- Leads filtered air from a bulkhead to a sweeper's suction fan, and carries the fan.
- Datum: the fan's axis where it meets the bulkhead's front face.
- Bulkhead: 3 mm aluminium 5052. Its air opening is 154 mm wide and 104 mm high, centred 5 mm left and 80 mm up.
- Fan: its mounting face must stand 160 mm ahead of the bulkhead. Four M6 screws on a rectangle 252 wide by 288 high; inlet 138 mm across. They are driven from the fan's side.
- Load: fan unit of 10.5 kg, exhaust duct included, centred 140 mm ahead of its mounting face, times 2.5 on bumps; suction of 2.6 kPa.
- Room: a hose 167 mm to the left, a post 185 mm to the right, a tube across the bulkhead's front 164.5 mm up.
- Must be airtight. 50 a year.

This is a five-sided pan, open toward the bulkhead and 160 mm deep, as the fan's position demands. Outside it measures 284 × 320 mm, which takes in both air openings and clears the hose by 25 mm and the tube above by 4.5 mm.

The sheet is aluminium 5052, 2 mm thick, the alloy of the bulkhead, so the two can be welded with a continuous seam. The four corners are left open by the bends and welded shut as well.

The front has a 228 × 250 mm window, larger than the fan's inlet all round. The frame left round it holds four clinch nuts, because nobody can reach inside with a spanner. The fan's plate meets this frame metal to metal, and with screws up to 288 mm apart that alone would leak. So the plate goes on over an unbroken bead of neutral silicone, laid round the window inside the screws. The screws are tightened while it is wet, which squeezes it out until the metal meets, so the fan still stands at 160 mm. The nuts are open to the inside, so the screws go in with thread locker, which seals their threads too. Whoever takes the fan off must clean both faces and lay a new bead.

On a bump the fan brings 103 N × 0.30 m × 2.5 = 77 Nm to the seam, spread over a 320 mm height. Suction bends a side wall to about 10 MPa.

CAD program (build123d, mm):

```python
"""Filter box. Leads the filtered air to the fan; z runs rearward from its front face. The corners are drawn open, and are welded shut with the seam to the bulkhead."""

from math import acos, dist, sin, tan
from build123d import *

FILTER_BOX, FAN_SCREWS = (284, 320, 160), (252, 288)
ADD = Mode.ADD
CUT = Mode.SUBTRACT
SIDES = (1, -1)


def plan(z=0):
    """Sketch plane (x, y); depth runs up."""
    return Plane.XY.offset(z)


def outline(corners):
    """A face from corners (u, v) or (u, v, radius)."""
    points, runs = [Vector(c[0], c[1]) for c in corners], []
    for k, corner in enumerate(corners):
        here = points[k]
        if len(corner) < 3 or not corner[2]:
            runs.append([here])
            continue
        back, on = (points[k - 1] - here).normalized(), (points[(k + 1) % len(points)] - here).normalized()
        half = acos(back.dot(on)) / 2
        reach, rise = corner[2] / tan(half), corner[2] / sin(half) - corner[2]
        runs.append([here + back * reach, here + (back + on).normalized() * rise, here + on * reach])
    edges = []
    for run, following in zip(runs, runs[1:] + runs[:1]):
        if len(run) == 3:
            edges.append(Edge.make_three_point_arc(*run))
        if (run[-1] - following[0]).length > 1e-6:
            edges.append(Edge.make_line(run[-1], following[0]))
    return Face(Wire(edges))


def span(u0, u1, v0, v1, radius=0):
    return [(u0, v0, radius), (u1, v0, radius), (u1, v1, radius), (u0, v1, radius)]


def oblong(width, height, radius=0, at=(0, 0)):
    return span(at[0] - width / 2, at[0] + width / 2, at[1] - height / 2, at[1] + height / 2, radius)


def both_sides(half):
    """Corners mirrored about u = 0."""
    return [*half, *[(-c[0], *c[1:]) for c in reversed(half)]]


def grid(width, height, at=(0, 0)):
    return [(at[0] + i * width / 2, at[1] + k * height / 2) for i in SIDES for k in SIDES]


def pad(plane, corners, depth, mode=ADD):
    """Extrudes an outline."""
    extrude(plane * outline(corners), depth, dir=plane.z_dir, mode=mode)


def boss(plane, centres, diameter, depth, mode=ADD):
    """Extrudes circles."""
    extrude([plane * Pos(u, v) * Face(Wire.make_circle(diameter / 2)) for u, v in centres], depth, dir=plane.z_dir, mode=mode)


def holes(plane, centres, diameter, depth):
    boss(plane, centres, diameter, depth, CUT)


def fold(plane, start, end, angle, gauge, radius):
    """Adds a bend along an edge of the wall that lies on the plane, to the left of start-end; a positive angle folds up.
    Returns the plane of the next wall: u along the edge from its middle, v away from the bend."""
    a, b = plane.from_local_coords(start), plane.from_local_coords(end)
    along, up = (b - a).normalized(), plane.z_dir
    axis = Axis(a + up * (gauge + radius if angle > 0 else -radius), along if angle > 0 else -along)
    revolve(Face(Wire.make_polygon([a, b, b + up * gauge, a + up * gauge])), axis, abs(angle))
    spin = Axis((0, 0, 0), axis.direction)
    return Plane(axis.position + ((a + b) / 2 - axis.position).rotate(spin, abs(angle)), along, up.rotate(spin, abs(angle)))


def pan(width, height, gauge, radius, relief=1):
    """A sheet of these outside sizes on z = 0, with a bend up along each edge. Returns the planes and half lengths of the +x, +y, -x and -y walls."""
    u, v = width / 2 - gauge - radius, height / 2 - gauge - radius
    a, b = u - relief, v - relief
    pad(plan(), both_sides([(a, -v), (a, -b), (u, -b), (u, b), (a, b), (a, v)]), gauge)
    edges = (((u, b), (u, -b)), ((-a, v), (a, v)), ((-u, -b), (-u, b)), ((a, -v), (-a, -v)))
    return [(fold(plan(), *edge, 90, gauge, radius), dist(*edge) / 2) for edge in edges]


CLINCH = {4: (5.4, 7.9, 2), 5: (6.4, 8.7, 2), 6: (8.7, 11, 4)}  # shank, body, height

width, height, depth = FILTER_BOX
with BuildPart() as box:
    for wall, half in pan(width, height, 2, 2, 0.5):
        pad(wall, span(-half, half, 0, depth - 4), 2)
    pad(plan(), oblong(228, 250, 10), 2, CUT)  # the fan's plate is sealed by a bead of silicone round this window
    holes(plan(), grid(*FAN_SCREWS), CLINCH[6][0], 2)

result = box.part
```
